Under a parked motorcycle, the side stand rests on this piece. It closes the end of a steel tube of 22.2 mm outside diameter and 3.2 mm wall, cut at 37 degrees from square, so the joint is an oval of 27.8 × 22.2 mm. Seen from the road, the piece is turned 6 degrees clockwise from that oval, and its middle lies 2 mm from the oval's, along its own long axis toward the tube's longer side. The tube end and the road surface are parallel when parked. The normal load is 600 N, which must not press on warm asphalt with more than 0.6 N/mm²; the worst load is 1,500 N, and on uneven ground it may act at one edge. The surface is scraped by grit and wetted by salt water. Production is 40,000 a year, and our blanking presses take only light plate.

600 N at 0.6 N/mm² asks for at least 1,000 mm² of flat sole. I choose an oval-like plate, 60 × 33 mm, which keeps about 1,250 mm² after its edge is rounded: 0.48 N/mm². Its long axis follows the tube's oval to within those 6 degrees, and about 5 mm of ledge remains at the narrow sides for the weld.

Thickness comes from an edge load. 1,500 N at the farther tip acts some 16 mm outside the tube, where the flat of the sole ends; over a section 30 mm wide and 6.35 mm thick that is about 120 MPa, and 135 MPa even at the very rim, 18 mm out, well inside the 235 MPa yield of S235 mild steel. That plate is also thin enough to blank.

The outline has large radii and no sharp corner. The edge of the sole gets a 2 mm round, milled after blanking, so the foot doesn't cut into soft ground. It is coated black together with the leg.

The model, in CadQuery:

```python
"""Foot, drawn sole up: the tube is welded to the face at z = 0, where its axis passes through (2, 0) and its longer side lies toward -X."""

import cadquery as cq

FOOT_T = 6.35
FOOT_EDGE = 2
FOOT_OUTLINE = [(42, 0, 11), (0, 23, 47), (-42, 0, 11), (0, -23, 47)]

foot = cq.Workplane("XY").polyline([corner[:2] for corner in FOOT_OUTLINE]).close().extrude(FOOT_T)
for x, y, radius in FOOT_OUTLINE:
    foot = foot.edges(cq.selectors.NearestToPointSelector((x, y, FOOT_T / 2))).fillet(radius)

foot = foot.faces(">Z").edges().fillet(FOOT_EDGE)

result = foot
```
